A welding robot stands on a short pedestal. This part is the upright between the pedestal's foot plate and its top plate. 800 are needed a year.

- The foot plate is 520 mm square, and its upper face lies 20 mm above the floor. The top plate is 350 mm square, and its underside lies 277 mm above the floor. Both are centred on the upright.
- The top plate has four M16 threads right through it, on a 300 mm square. Keep clear of them.
- Four ribs, 10 mm thick, stand on the foot plate's two centre lines and meet the upright, up to 110 mm high.
- Hard braking bends it with 5 kN m. A crash twists it with 7 kN m.
- The robot must repeat within 0.1 mm two metres out, so the upright may tilt by no more than 0.03 mrad for each 1 kN m of bending.
- Indoors, with spatter and dust.

Stiffness decides this part. I use S235 square tube, 250 mm wide with an 8 mm wall, sawn to the 257 mm between the plates. Under 1 kN m it tilts by ML/EI, about 0.017 mrad, which moves a torch two metres out by 0.03 mm. A 200 mm tube with the same wall would tilt 0.034 mrad and miss the limit.

Strength is no issue. The 5 kN m of braking gives about 12 MPa in the worst direction, across the corners, and the 7 kN m of twist gives 7 × 10⁶ / (2 × 242² × 8) = 7.5 MPa, because the section is closed.

The width also suits the top plate. The M16 threads lie diagonally off the tube's rounded corners, and 41 × √2 − 16 − 8 leaves 34 mm between tube and thread for a weld. Flat sides let the ribs meet the tube along a straight edge, which a round tube would also do, but the square one is stiffer for its width. Two square saw cuts finish it, with no holes or machining.

The part in CadQuery (millimetres):

```python
"""Pedestal column. It stands on z = 0, the foot plate's upper face, 20 mm above the floor."""

import cadquery as cq

PEDESTAL_H = 300
PEDESTAL_TOP_T = 23
PEDESTAL_FOOT_T = 20
COLUMN_W, COLUMN_WALL, COLUMN_L = 250, 8, PEDESTAL_H - PEDESTAL_TOP_T - PEDESTAL_FOOT_T

bore = (
    cq.Workplane("XY")
    .rect(COLUMN_W - 2 * COLUMN_WALL, COLUMN_W - 2 * COLUMN_WALL)
    .extrude(COLUMN_L)
    .edges("|Z")
    .fillet(COLUMN_WALL)
)

column = (
    cq.Workplane("XY")
    .rect(COLUMN_W, COLUMN_W)
    .extrude(COLUMN_L)
    .edges("|Z")
    .fillet(2 * COLUMN_WALL)
    .cut(bore)
)

result = column
```
